A balancing cylinder on a robot arm has an eye at each end, and each eye needs a pin.
- Datum: the cylinder's middle plane. Both eyes are 36 mm wide, with a spherical bearing of 40 bore. Toward the iron that carries the pin, the bearing has a collar of 52 diameter that ends 29.7 from the datum.
- Turret end: an iron lug with a 40 reamed hole. Its face is 30 from the datum and the hole is 170 deep. An M8 set screw enters from the side, 98 from the datum.
- Arm end: an iron crank with a 40 reamed hole, its faces 30 and 88 from the datum. On the eye's other side the turret begins 40 from the datum.
- Pull: up to 31 kN, reversing never, at every swing of the arm.
- Neither pin may creep out, and fitters must be able to draw both.
- 600 a year in all.

Both pins stick out of iron on one side only. The pull acts 30 mm from the face, so the bending is 31,000 × 30 / 6,283 = 148 MPa in a 40 mm pin. 42CrMo4 takes that with ease. The surface is induction-hardened and ground to 39.97, against wear from the bearing's inner ring.

One shape serves both ends. It is 124 long under a head of 56 by 8. At the turret the head lies outside the eye and 76 mm of pin sit in the lug, where the set screw stands in a 35 mm neck near the tip. At the arm the head lies on the crank's far face, and a circlip on the eye's other side holds the pin. There the tip ends 4 mm short of the turret.

Each pin has one groove that it doesn't use, away from the section that bends.

A plain head would give a puller no hold: it lies flat on the crank at the arm, and 0.3 mm from the eye at the turret. So the middle of the head has an M12 thread, 24 deep, for a slide hammer, which draws the pin once the cylinder's pull is let off and the set screw or the circlip is out. The drilled hole ends 33 mm below the head's top. That is at least 23 mm short of the iron's face beside the eye, where the pin bends most.

The part in CadQuery (millimetres):

```python
"""Balancer pin. z = 0 is its tip, and z rises to the head.

The cylinder's middle plane lies at z = 105.7 in the turret's pin and at z = 36 in the arm's.
BALANCER_Y and CRANK_Y are measured from the robot's own middle plane.
"""

import cadquery as cq

EDGE = 0.5  # chamfer on the free corners
PIN_D = 40
BALANCER_Y = 100
CRANK_Y = (130, 188)
EYE_WIDE, PIN_LENGTH, PIN_PLAY = 36, 124, 0.03
PIN_NECK = (35, 3, 12)  # diameter, from, to; the lug's set screw stands in it


def tube(outer, inner, low, high):
    return cq.Workplane("XY", origin=(0, 0, low)).circle(outer / 2).circle(inner / 2).extrude(high - low)


RELIEF = (2, 0.3)  # width and depth, at a ground shoulder


def relief(diameter, low):
    return tube(diameter + 1, round(diameter) - 2 * RELIEF[1], low, low + RELIEF[0])


PIN_HEAD = 8
CLIP_GROOVE = (37.5, 1.85, PIN_LENGTH - (CRANK_Y[1] - BALANCER_Y + EYE_WIDE / 2) - 2.15)  # DIN 471, 40: diameter, width, from the tip
PULLER_THREAD, PULLER_DRILL = (12, 24), (10.2, 30)  # diameter and depth, from the head's top


def puller_hole():
    """The M12 thread for a slide hammer, drawn at its full diameter."""
    top, (d, deep), (core, drilled) = PIN_LENGTH + PIN_HEAD, PULLER_THREAD, PULLER_DRILL
    return (
        cq.Workplane("XZ")
        .polyline([
            (0, top - drilled - 0.3 * core),
            (core / 2, top - drilled),
            (core / 2, top - deep),
            (d / 2, top - deep),
            (d / 2, top - EDGE),
            (d / 2 + EDGE, top),
            (0, top),
        ])
        .close()
        .revolve(360, (0, 0), (0, 1))
    )


shank = cq.Workplane("XY").circle((PIN_D - PIN_PLAY) / 2).extrude(PIN_LENGTH).faces("<Z").chamfer(EDGE)
head = cq.Workplane("XY", origin=(0, 0, PIN_LENGTH)).circle(56 / 2).extrude(PIN_HEAD).edges("%CIRCLE").chamfer(EDGE)

result = (
    shank.union(head)
    .cut(tube(50, *PIN_NECK))
    .cut(tube(50, CLIP_GROOVE[0], CLIP_GROOVE[2], CLIP_GROOVE[2] + CLIP_GROOVE[1]))
    .cut(relief(PIN_D, PIN_LENGTH - RELIEF[0]))
    .cut(puller_hole())
)
```
